- Job: stiffen the nylon back plate of a prosthetic hand and carry the swivels of two fingers. 100 a year.
- Datum: top of the plate's crown, z up, y toward the wrist. The plate is 5.2 mm thick, arched to 150 mm radius, and ends at y = 77. The part is bonded in from below; behind y = 44 keep within 15 mm of the middle line, clear of the strap.
- Swivel axes: (10.5, -2) and (-10.5, 2.3), upright.
- In each turns a steel nut: 6.9 mm body, and below it a flange 12 mm across, 7.6 mm over two flats and 1.5 mm thick. It needs 2.4 mm of material between flange and top face.
- Each nut must stop after 15° either way, the first about straight ahead, the second about 10° outward.
- A 13.2 mm thrust washer lies on top at z = 0.
- Load: 2.1 N m of tilt at each swivel in a closed grasp, and 2.8 N m when a finger is forced on its stop. Sweat and washing.

Both swivels need metal round them, and their tilt must spread into the nylon over a long way. I mill one piece from 7075-T6: two 14.6 mm cups, a 3.5 mm bridge between them, and an arm from each back to y = 72.

The arms are 4.6 mm wide and 3.6 mm thick, so 2.1 N m gives 2100 / 9.9 = 211 MPa and 2.8 N m gives 283, both well under the yield of 500. They taper from y = 50, where the plate has taken up part of the load. Their top is at z = -1.6, which leaves at least 0.8 mm of nylon over them; only the cups come through to the surface.

Each cup has a 7 mm bore through a 2.4 mm ledge. The pocket below joins the flange's outlines at both ends of its 30° travel, so its walls are the stops. All cuts run from above or below, so two holdings are enough. Hard anodising gives the bores a wearing surface.

The model, in build123d:

```python
"""Spine. In the plate's coordinates."""

import math
from build123d import *

EYE_R = 3.2
BLEND_R = 1.8
EDGE_R = 0.4
LEAD_IN = 0.3
DRILL_CONE = 0.6  # the depth of a drill's point, over its radius
SWIVEL_BORE = 7.0
CUP_R = 7.3
LEDGE_T = 2.4
POCKET_PLAY = 0.2
FLANGE_R = 6
FLANGE_W = 7.6
FLANGE_CORNER = 1.3
PLATE_T = 5.2
INDEX_AT, MIDDLE_AT = (10.5, -2), (-10.5, 2.3)
INDEX_NEUTRAL, MIDDLE_NEUTRAL, SWIVEL_SWING = 0, -10, 15
CUPS = ((INDEX_AT, INDEX_NEUTRAL), (MIDDLE_AT, MIDDLE_NEUTRAL))
SPINE_ROOF, ARM_W, ARM_FLARE, ARM_TAPER_Y, ARM_END_Y, ARM_END_R = 1.6, 4.6, 6, 50, 71, 1.2
BRIDGE_Y, BRIDGE_W, BRIDGE_BLEND = 6, 3.5, 2.5
STANDING = (Align.CENTER, Align.CENTER, Align.MIN)


def polar(r, degrees):
    return Vector(r, 0).rotate(Axis.Z, degrees)


def heading(v):
    return math.degrees(math.atan2(v.Y, v.X))


def level(origin, z):
    """The sketch plane at z, shifted so that the point origin comes to x = y = 0."""
    return Plane((-origin.X, -origin.Y, z))


def blended(sketch, radius):
    """The outline with its inside corners rounded."""
    return Face(sketch.face().outer_wire().offset_2d(radius).offset_2d(-radius))


def disc(at, radius):
    with BuildSketch() as sketch, Locations(at):
        Circle(radius)
    return sketch.sketch


def hull(*circles):
    """The outline that a belt takes round circles (centre, radius), listed anticlockwise."""
    pairs = list(zip(circles, circles[1:] + circles[:1]))
    ways = [heading(q - p) - math.degrees(math.acos((r - s) / (q - p).length)) for (p, r), (q, s) in pairs]
    with BuildSketch() as sketch:
        with BuildLine():
            for ((p, r), (q, s)), before, way in zip(pairs, ways[-1:] + ways, ways):
                ThreePointArc(p + polar(r, before), p + polar(r, before + (way - before) % 360 / 2), p + polar(r, way))
                Line(p + polar(r, way), q + polar(s, way))
        make_face()
    return sketch.sketch


def outline(*areas, eyes=(), radius=BLEND_R):
    """Areas, and a round eye at each point in eyes, if any, blended into one outline."""
    with BuildSketch() as sketch:
        add(areas)
        if eyes:
            with Locations(*eyes):
                Circle(EYE_R)
    return blended(sketch.sketch, radius)


def slab(area, origin, low, high, edge=EDGE_R):
    """An outline between two levels, with rounded edges."""
    with BuildPart() as part:
        with BuildSketch(level(origin, low)):
            add(area)
        extrude(amount=high - low)
        if edge:
            fillet(part.edges().group_by(Axis.Z)[0] + part.edges().group_by(Axis.Z)[-1], edge)
    return part.part


def flange_outline(radius=FLANGE_R, angles=(0,)):
    """A round with two flats, turned to each of those angles."""
    with BuildSketch() as sketch:
        for angle in angles:
            Rectangle(3 * radius, FLANGE_W, rotation=angle)
        Circle(radius, mode=Mode.INTERSECT)
        fillet(sketch.vertices().sort_by_distance((0, 0))[-4:], FLANGE_CORNER)
    return sketch.sketch


def pocket_outline(low, high):
    """The room in which the flange turns from one stop to the other."""
    return flange_outline(FLANGE_R + POCKET_PLAY, (low, high))


def nut_room(low, high):
    """What is cut from a cup, from its top face down: the nut's bore with a drill's cone as its lead-in, and the pocket."""
    with BuildPart() as room:
        Cylinder(SWIVEL_BORE / 2, 2 * LEDGE_T)
        with Locations((0, 0, -LEDGE_T)):
            Cone(SWIVEL_BORE / 2 + LEAD_IN, SWIVEL_BORE / 2, DRILL_CONE * LEAD_IN, align=STANDING)
        with BuildSketch(Plane.XY.offset(-LEDGE_T)):
            add(pocket_outline(low, high))
        extrude(amount=-PLATE_T)
    return room.part


def cups_outline():
    with BuildSketch() as plan, Locations(INDEX_AT, MIDDLE_AT):
        Circle(CUP_R)
    return plan.sketch


def spine_outline():
    with BuildSketch() as plan:
        for (x, y), _ in CUPS:
            root, taper = ((Vector(x, at), ARM_W / 2) for at in (y, ARM_TAPER_Y))
            add(outline(disc((x, y), CUP_R), hull(root, taper, (Vector(x, ARM_END_Y), ARM_END_R), taper), radius=ARM_FLARE))
        with Locations((0, BRIDGE_Y)):
            Rectangle(INDEX_AT[0] - MIDDLE_AT[0], BRIDGE_W)
    return blended(plan.sketch, BRIDGE_BLEND)


with BuildPart() as spine:
    add(slab(spine_outline(), Vector(), -PLATE_T, -SPINE_ROOF, 0))
    extrude(cups_outline(), amount=-SPINE_ROOF)
    with Locations(*(Location(at, neutral - 90) for at, neutral in CUPS)):
        add(nut_room(-SWIVEL_SWING, SWIVEL_SWING), mode=Mode.SUBTRACT)

result = spine.part
```
